In a manual wire bonder an upright link follows a cam and sets the height of the bonding lever; design that link. It swings 5.7° on a 6 mm shaft with two 13 x 5 mm ball bearings and a 2 mm spacer between them, and from the pivot axis and the link's inner face it carries a 16 mm cam roller on an M5 screw, 86 mm up, 2 mm back and running 3 to 8 mm inboard, a 3 mm spring post 146 mm up, a 3 mm sensor pin 156 mm up, and in front a finger on two M3 screws, 49 and 58 mm up and 6 mm outboard, against a face 8 mm ahead of the axis. The spring pulls back with up to 20 N, a pulley in the link's own plane comes within 16.5 mm behind the axis at roller height, and the yearly number is 300.

Everything this link carries sits on one flat bar, so I mill it from 6061 and anodise it. Its thickness is the bearing stack, 5 + 2 + 5 = 12 mm. One straight bore of 12.99 mm takes both bearings in line, inside a 22 mm boss with 4.5 mm of wall.

The bar is 17 mm wide up to the roller and tapers to 12 mm at the top. The spring bends it at the roller with 20 N x 60 mm = 1,200 N·mm, which is under 3 MPa even beside the M5 hole. Its rear edge stays 7.5 mm clear of the pulley.

A 3 mm high boss brings the roller's inner ring out to the cam's plane and keeps the outer ring off the bar. Spring post and sensor pin press into 2.98 mm holes.

The outer face has a shallow pocket. It is 4 mm deep low down but only 2.5 mm at the finger's screws, which leaves 2 mm of metal over their threads.

The model, in FreeCAD:

```python
"""Height link. x and z start at the pivot axis, +x to the front and +z up; the inner face lies at y = 47, and +y points outboard."""

import math

import FreeCAD as App
import Part
from FreeCAD import Vector

X, Y = Vector(1, 0, 0), Vector(0, 1, 0)
SIDES = (-1, 1)

PITCH = {1.6: 0.35, 2: 0.4, 2.5: 0.45, 3: 0.5, 4: 0.7, 5: 0.8, 6: 1, 8: 1.25}
PRESS = 0.02
BOND_Z = 218
PIVOT_X = -158
BEARING_D = 13
BEARING_SEAT = BEARING_D - 0.01  # N7, with retaining compound: a tighter seat would take up the thin rings' play
CAM_Z = 304
CAM_Y = 38
LINK_Y = (47, 59)
LINK_FRONT = 8
ROLLER_X = -160
SENSOR_Z = 374
SPRING_Z = 364
FINGER_SEATS = [(Vector(LINK_FRONT, 53, z), X) for z in (49, 58)]


def rounds(seats, d, z0, z1):
    """Cylinders on seats (point, outward direction), from height z0 to z1."""
    return [Part.makeCylinder(d / 2, z1 - z0, at + out * z0, out) for at, out in seats]


def cones(seats, d0, d1, z0, z1):
    return [Part.makeCone(d0 / 2, d1 / 2, z1 - z0, at + out * z0, out) for at, out in seats]


def taps(seats, d, depth):
    """Blind tapped holes, drilled three pitches past the thread."""
    return (rounds(seats, d, -depth, 0.5)
            + rounds(seats, round(d - PITCH[d], 1), -depth - 3 * PITCH[d], -depth))


def across(x, z):
    """An axis along y through x and z; heights along it are values of y."""
    return [(Vector(x, 0, z), Y)]


def side(corners, y0, y1):
    """A prism from y0 to y1 through (x, z) or (x, z, corner radius)."""
    points = [Vector(c[0], y0, c[1]) for c in corners]
    bends = []
    for i, c in enumerate(corners):
        p = points[i]
        if len(c) < 3:
            bends.append((p,))
            continue
        r = c[2]
        u = (points[i - 1] - p).normalize()
        v = (points[(i + 1) % len(points)] - p).normalize()
        half = u.getAngle(v) / 2
        reach = r / math.tan(half)
        middle = p + (u + v).normalize() * (r / math.sin(half) - r)
        bends.append((p + u * reach, middle, p + v * reach))

    edges = []
    for i, bend in enumerate(bends):
        edges.append(Part.LineSegment(bends[i - 1][-1], bend[0]).toShape())
        if len(bend) == 3:
            edges.append(Part.Arc(*bend).toShape())
    return Part.Face(Part.Wire(edges)).extrude(Vector(0, y1 - y0, 0))


def oblong(xs, zs, r):
    return [(xs[0], zs[0], r), (xs[1], zs[0], r), (xs[1], zs[1], r), (xs[0], zs[1], r)]


def seats_for(seats, d, depth):
    """Bored seats with a lead-in."""
    return rounds(seats[:1], d, -depth, 0) + cones(seats, d, d + 0.6, -0.3, 0)


roller, top = across(ROLLER_X - PIVOT_X, CAM_Z - BOND_Z), SENSOR_Z - BOND_Z

link = side([(-9, 0), (LINK_FRONT, 0), (LINK_FRONT, 95, 50), (6, top + 6, 5), (-6, top + 6, 5), (-9, 95, 50)], *LINK_Y)
link = link.fuse(rounds(across(0, 0), 22, *LINK_Y)[0]).removeSplitter()
corners = [e for e in link.Edges
           if e.BoundBox.YLength > 11 and 4 < e.CenterOfMass.z < 10]
link = link.makeFillet(6, corners)

link = link.cut(side(oblong((-6, 5), (16, 42), 3), LINK_Y[1] - 4, LINK_Y[1]))
link = link.cut(side(oblong((-6, 5), (16, 78), 3), LINK_Y[1] - 2.5, LINK_Y[1]))
link = link.fuse(rounds(roller, 8, CAM_Y + 6, LINK_Y[0])[0]).removeSplitter()

holes = rounds(roller, 5, CAM_Y, LINK_Y[1])
holes += seats_for([(Vector(0, y, 0), Y * s) for y, s in zip(LINK_Y, SIDES)], BEARING_SEAT, LINK_Y[1] - LINK_Y[0])
holes += rounds(across(0, top) + across(0, SPRING_Z - BOND_Z), 3 - PRESS, *LINK_Y)
holes += taps(FINGER_SEATS, 3, 10)
for hole in holes:
    link = link.cut(hole)

result = link.removeSplitter()
Part.show(result)
```
